A magnet rotor for a small servo motor turns at up to 5,000 rpm and needs something at each end that closes off its stack of steel sheets and gives material to cut away for balancing, which makes 60,000 pieces a year. The piece sits on a 10.02 mm shaft against a 16 mm core ringed by magnets out to 20 mm; the core's end sheet may carry five pegs, 1 mm thick and 0.25 mm high, on a 13 mm circle, and around it is a fixed bore of 21.2 mm, with 3.9 mm of free length at each end. On the shaft itself there is less: a 12.6 mm shoulder stands 2.5 mm in front of the core's place, and behind the core the 10.02 mm seat runs on for 3 mm.

Brass C360 suits both jobs. It is not magnetic, so it does not short the magnets' ends, and it is heavy enough for small cuts to count: a hole 2 mm wide and 1.5 mm deep at 8 mm radius removes 0.04 g, or 0.3 g mm of unbalance.

The ring is 19 mm across, which leaves 1.1 mm to the fixed bore and covers most of the magnets' end faces. It is 2.5 mm thick, within the 3.9 mm available. The shoulder fixes that thickness: the front ring fills the gap between shoulder and core, and so sets the core's place on the shaft. The rear ring fits on the 3 mm of seat. The 10 mm bore is a press fit of 0.02 mm on the shaft, so the ring holds the sheets without a fastener.

A recess of 14.4 mm, 0.35 mm deep, clears the pegs, which reach out to 14 mm and stand 0.25 mm high. The ring therefore bears on the flat rim of the core. It is turned from bar, with 0.3 mm chamfers that start it on the shaft. One shape serves both ends, turned over.

The part in CadQuery (millimetres):

```python
"""Balance ring."""

import cadquery as cq

LEAD_IN = 0.3
CORE_BORE = 10
BALANCE_D, BALANCE_T, BALANCE_RECESS = 19, 2.5, (14.4, 0.35)  # the recess clears the last sheet's pegs

recess_d, deep = BALANCE_RECESS
ring = (
    cq.Workplane("XY")
    .circle(BALANCE_D / 2)
    .extrude(BALANCE_T)
    .edges("%CIRCLE")
    .chamfer(LEAD_IN)
    .faces(">Z")
    .workplane()
    .cboreHole(CORE_BORE, recess_d, deep)
)
# both ends of the bore
ring = ring.edges("%CIRCLE").edges(cq.selectors.RadiusNthSelector(0)).chamfer(LEAD_IN)

result = ring
```
